One fingertip shape is to serve three fingers of a teaching hand: 12,000 a year.

It hangs on a flexible strip that is both hinge and return spring: 11.5 mm wide, web 1.5, round end 4.6 across, centred 5.5 from the hinge axis. Measure from that axis. The tip ends at 28.5 mm and leans 4° forward of the strip at rest. It bends 60° toward the pad and is stopped just beyond that by the bone below, whose face slopes 28° from the hinge's cross plane.

A 0.5 mm nylon line closes the finger. It arrives doubled, about 5 mm to the pad side of the axis, and you anchor its loop against 25 N: a stalled servo's 0.18 N m on a 14.4 mm arm, 30° short of the end of its half turn. The pad presses on objects, which must not rub or pinch the line. Pupils thread it by hand. Fingers stand 22.5 mm apart.

Anchoring the line decides the inside. A knot in a hole would be hard for a pupil to make in so small a piece, so the loop is hitched round a bar moulded into the pad. The bar is 3.6 mm high, with its top 10.5 mm from the hinge, and spans a 2 mm slot. Its outer corners are rounded by 1.2 mm for the line. Over so short a span the 25 N bends it to less than 10 MPa, and ABS bears about 40. It lies below the surface of the pad, so an object cannot pinch the hitch, and both tails leave on the inside through a cored channel.

The strip slides sideways into a blind groove, 0.1 mm tight on the radius, and its web snaps behind a 0.3 mm barb. The bevel is 33°, which with the neighbour's 28° stops the joint 1° past its 60°.

The outside is about 15 mm wide and tapers to a rounded end. It is moulded in ABS, with two slides in the mould.

The model, in CadQuery:

```python
"""Index tip."""

import math
import cadquery as cq

SMALL = dict(width=11.5, web=1.5, bulb=4.6, reach=5.5, gap=2.6, above=33)  # above: the bevel that meets the one below when it is shut
SQUEEZE = 0.1
LEAD_IN, EDGE, KNEE, GAP_HALF = 0.4, 0.6, 3, 18  # chamfers, rim radius, radius at the foot of a bevel, half the width of a joint's cut
NECK, END_PLAY, BARB = 0.45, 0.2, 0.3  # room beside a hinge's web, room at its ends, and the barb that it snaps behind
LINE_SLOT = 2
EYE_H, EYE_R, BAR_H = 2.2, 1.2, 3.6  # the eye in a tip, and the bar under it
BAR_TOP, BAR_OFF = 10.5, 8.8
CORE_DRAFT, BLADE_T, CHANNEL_BACK, LIP = 0.6, 1.8, 2.8, 1.1
FINGER_CORE = (11.4, 7.8, 5, 4.9)
LENGTH, LOWER = 28.5, 4
FINGER_ROWS = [(-0.15, 15, 5, 9.2), (0.15, 15.5, 5.4, 9.8), (0.45, 15.5, 5.2, 10.2), (0.72, 14, 4.2, 8.8), (0.9, 11, 2.8, 6.6), (0.99, 6, 1, 4.2), (1, 1.5, -0.8, 2.2)]
ROUND = 0.26


def tan(degrees):
    return math.tan(math.radians(degrees))


def eased(rows, per=3):
    """Rows at short steps on a smooth curve that starts and ends on the first and last row and is led by the others."""
    rows = [[2 * a - b for a, b in zip(*rows[:2])], *rows, [2 * a - b for a, b in zip(*rows[:-3:-1])]]
    spots = [(k, i / per) for k in range(len(rows) - 3) for i in range(per)] + [(len(rows) - 4, 1)]
    return [[((1 - t) ** 3 * a + (3 * t**3 - 6 * t * t + 4) * b + (3 * t * (1 + t - t * t) + 1) * c + t**3 * d) / 6 for a, b, c, d in zip(*rows[k : k + 4])] for k, t in spots]


def rounded(corners, reach):
    """The poles of a closed line that rounds each corner over its reach."""
    poles = []
    for a, b, c in zip(corners[-1:] + corners[:-1], corners, corners[1:] + corners[:1]):
        back = (a - b).normalized() * min(reach, (a - b).Length * 0.42)
        on = (c - b).normalized() * min(reach, (c - b).Length * 0.42)
        poles += [b + back, b + back * 0.45, b + on * 0.45, b + on]
    return poles


def closed_curve(poles):
    """The smooth closed cubic curve that is led by the poles."""
    n = len(poles)
    points = [(poles[i] + poles[(i + 1) % n] * 4 + poles[(i + 2) % n]) * (1 / 6) for i in range(n)]
    tangent = (poles[2] - poles[0]) * 0.5
    edge = cq.Edge.makeSpline(
        points + points[:1],
        tangents=[tangent, tangent],
        parameters=[float(i) for i in range(n + 1)],
        scale=False,
    )
    return cq.Wire.assembleEdges([edge])


def limb(rows, length):
    """A segment's skin: crowned at the back, flat at the sides, round at the pad."""
    sections = []
    for share, width, back, pad in eased(rows):
        deep, z = back + pad, share * length
        side = [(0.49 * width, back - 0.06 * deep), (0.505 * width, back - 0.68 * deep), (0.25 * width, 0.04 * deep - pad)]
        corners = [cq.Vector(x, y, z) for x, y in [(0, back), *((-x, y) for x, y in side), (0, -pad), *side[::-1]]]
        sections.append(closed_curve(rounded(corners, width * ROUND)))
    return cq.Workplane(obj=cq.Solid.makeLoft(sections))


def point(y, z):
    """The (y, z) of a point that is given in the frame of the tilted joint."""
    c, s = math.cos(math.radians(LOWER)), math.sin(math.radians(LOWER))
    return y * c + z * s, z * c - y * s


bulb_y, bulb_z = point(0, SMALL["reach"])


def joint_gap():
    """What the joint takes off the piece above it: a flat behind the hinge, a bevel before it."""
    flat, bevel = SMALL["gap"] / 2, tan(SMALL["above"])
    return (
        cq.Workplane("YZ")
        .polyline([(16, -14), (16, flat), (-flat / bevel, flat), (-26, 26 * bevel), (-26, -14)])
        .close()
        .extrude(GAP_HALF, both=True)
        .edges(cq.selectors.NearestToPointSelector((0, -flat / bevel, flat)))
        .fillet(KNEE)
        .rotate((0, 0, 0), (1, 0, 0), -LOWER)
    )


def seat():
    """The blind round seat for one end of a hinge, a little tight at its bottom and flared at its open side."""
    r, half = SMALL["bulb"] / 2 - SQUEEZE, SMALL["width"] / 2
    outline = [(-half, 0), (GAP_HALF, 0), (GAP_HALF, r + LEAD_IN + 0.3), (half + 2, r + LEAD_IN + 0.1), (half + 0.6, r + (2 * half + 0.6) * tan(CORE_DRAFT)), (-half, r)]
    return (
        cq.Workplane("XY")
        .polyline([(-x, y) for x, y in outline][::-1])
        .close()
        .revolve(360, (0, 0, 0), (1, 0, 0))
        .translate((0, bulb_y, bulb_z))
    )


def neck():
    """The slot for a hinge's web. In the wall at the open side it is set back, and leaves a barb that the web bends round and snaps behind."""
    half, web = SMALL["width"] / 2 + END_PLAY, SMALL["web"] / 2
    back = max(point(web + NECK, SMALL["reach"] - SMALL["bulb"] / 2)[0], bulb_y + BLADE_T / 2 + 0.2)

    def slot(start, run, pad):
        return (
            cq.Workplane("YZ", origin=(start, 0, 0))
            .polyline([point(-pad, 0), (back, 0), (back, bulb_z), point(-pad, SMALL["reach"] - 0.5)])
            .close()
            .extrude(run)
        )

    return slot(-half, 2 * half, web + NECK).union(slot(0, -GAP_HALF, web - BARB))


def blade():
    """The flat cored room behind the seat. It is centred on the seat and as wide as the hinge"""
    wide = SMALL["width"] + 2 * END_PLAY
    behind, deep = SMALL["reach"] + SMALL["bulb"] / 2, LENGTH - 5

    def thick(z):
        return BLADE_T + 2 * (SMALL["reach"] - z) * tan(CORE_DRAFT)

    return (
        cq.Workplane("XY", origin=(0, bulb_y, 0))
        .rect(wide, thick(0))
        .workplane(offset=behind)
        .rect(wide, thick(behind))
        .workplane(offset=deep - behind)
        .rect(wide - 4, thick(deep))
        .loft(ruled=True)
    )


def channel():
    """The cored room in the pad of a segment, through which the line runs"""
    wide, pad, top_wide, top_pad = FINGER_CORE
    back = max(CHANNEL_BACK, SMALL["bulb"] / 2 + LIP - bulb_y)

    def outline(w, near, far):
        return [(x * w / 2, -near - y * (far - near)) for x, y in ((0.85, 0), (-0.85, 0), (-1, 0.2), (-0.7, 0.7), (-0.2, 1), (0.2, 1), (0.7, 0.7), (1, 0.2))]

    return (
        cq.Workplane("XY", origin=(0, 0, -1))
        .polyline(outline(wide, back, pad))
        .close()
        .workplane(offset=LENGTH - 3.6 + 1)
        .polyline(outline(top_wide, back + 0.35, top_pad))
        .close()
        .loft(ruled=True)
    )


def eye(reach=16):
    """In a tip the doubled line is hitched round a bar, and both tails leave it on the inside. The bar lies sunk in the pad and in the bevel, so that nothing pinches the hitch."""
    top, floor = BAR_TOP, -BAR_OFF
    bar = [(floor + 3.6, top - BAR_H), (floor, top - BAR_H), (floor, top), (floor + 3.6, top)]
    return (
        cq.Workplane("YZ")
        .polyline([(-reach, 3), (floor + 3.6, 3), *bar, (floor + 3.6, top + EYE_H), (-reach, top + EYE_H)])
        .close()
        .extrude(LINE_SLOT / 2, both=True)
        .edges("|X")
        .filter(lambda e: abs(e.Center().y - floor) < 0.01)
        .fillet(EYE_R)
        .edges("|Y")
        .edges(">Z")
        .fillet(0.4 * LINE_SLOT)
    )


tip = limb(FINGER_ROWS, LENGTH).cut(joint_gap())
rims = tip.faces().sort(lambda f: f.Area())[-1].edges().filter(lambda e: e.BoundingBox().zmax < LENGTH / 2)
tip = tip.newObject(rims.vals()).fillet(EDGE)
for room in (seat(), neck(), blade(), channel(), eye()):
    tip = tip.cut(room)

result = tip
```
